The dial of a 24-hour timer turns on a fixed hollow post. A cap on the post is to keep the dial on, show the time of day and show which way to turn. Heights are from the seat inside the post.

- Post: bore 4.8 mm, 2.8 mm deep, with a slot 1.3 mm wide at twelve o'clock, out to radius 4.
- Screw from behind, 2.2 mm tapping, reaching 4.7 mm above the seat.
- Dial ring, turning: ledge at height 4.8 from radius 7 to 8.5, recess wall at radius 8.5, face at 6.4.
- Time is read 40 degrees above three o'clock; the dial may be turned clockwise only.
- A clear cover lies 8.1 mm above the seat.
- Pull on the dial: up to 5 N, from a fingernail.
- Outdoors, in sunlight behind the cover. 200,000 a year.

The cap is a disc on a stem, moulded in white ASA, which keeps its colour in sunlight.

The disc has a radius of 8.35 mm, 0.15 mm inside the recess, and overlaps the dial's ledge by 1.35 mm. Its underside is at 4.9, so the dial turns with 0.1 mm of play, and its face lies flush with the ring's at 6.4.

The stem stands on the seat, so tightening the screw cannot clamp the dial. A 1.2 mm key fits the post's slot and fixes the pointer at its 40 degrees. The pilot hole is 1.75 mm across and 5.25 mm deep, longer than the screw's reach, and leaves 1.15 mm of plastic under the face.

Pointer and clockwise arrow stand 0.4 mm proud, formed in the tool, so there is no print to wear off. They clear the cover by about 1.2 mm.

The part in CadQuery (millimetres):

```python
"""Pointer cap, face up. The seat inside the post, from which the brief takes its heights, is at z = 2.2."""

from math import cos, radians, sin
import cadquery as cq

RIB_DRAFT = 0.6
CAP_R = 8.35
EMBOSS = 0.4
POINTER, POINTER_R, ARROW_R, ARROW_TIP, ARROW_HEAD, ARROW_TAIL = 40, 4.1, 5.4, 103, 133, 280
DIAL_FACE = 8.6
RING_UNDER = 7.1
STEM_D = 4.6
CAP_SEAT = 2.2


def polar(r, angle):
    return r * cos(radians(angle)), r * sin(radians(angle))


cap = (
    cq.Workplane("XY", origin=(0, 0, RING_UNDER))
    .circle(CAP_R)
    .extrude(DIAL_FACE - RING_UNDER)
    .faces(">Z")
    .edges()
    .fillet(0.3)
)

# the pointer, and the arrow that shows which way to turn
dial = cq.Workplane("XY", origin=(0, 0, DIAL_FACE))
pointer = (
    cq.Workplane("XY", origin=(POINTER_R, 0, DIAL_FACE))
    .polyline([(0, -1.1), (3.5, 0), (0, 1.1)])
    .close()
    .extrude(EMBOSS)
    .rotate((0, 0, 0), (0, 0, 1), POINTER)
)
arc_start = ARROW_HEAD - 2
arc_middle = (arc_start + ARROW_TAIL) / 2
arrow_shaft = (
    dial.moveTo(*polar(ARROW_R + 0.4, arc_start))
    .threePointArc(polar(ARROW_R + 0.4, arc_middle), polar(ARROW_R + 0.4, ARROW_TAIL))
    .lineTo(*polar(ARROW_R - 0.4, ARROW_TAIL))
    .threePointArc(polar(ARROW_R - 0.4, arc_middle), polar(ARROW_R - 0.4, arc_start))
    .close()
    .extrude(EMBOSS)
)
arrow_head = (
    dial.polyline([
        polar(ARROW_R - 0.1, ARROW_TIP),
        polar(ARROW_R + 1, ARROW_HEAD),
        polar(ARROW_R - 0.8, ARROW_HEAD),
    ])
    .close()
    .extrude(EMBOSS)
)
cap = cap.union(arrow_shaft.union(arrow_head)).union(pointer)

# keyed stem with the screw's pilot hole
under = cq.Workplane("XY", origin=(0, 0, RING_UNDER))
stem = under.circle((STEM_D + 0.06) / 2).extrude(CAP_SEAT - RING_UNDER, taper=RIB_DRAFT)
key = under.center(0, 2.7).rect(1.2, 1.8).extrude(CAP_SEAT - RING_UNDER, taper=RIB_DRAFT)
pilot = (
    cq.Workplane("XY", origin=(0, 0, CAP_SEAT))
    .circle(1.75 / 2)
    .extrude(RING_UNDER + 0.35 - CAP_SEAT)
)

result = cap.union(stem.union(key)).cut(pilot)
```
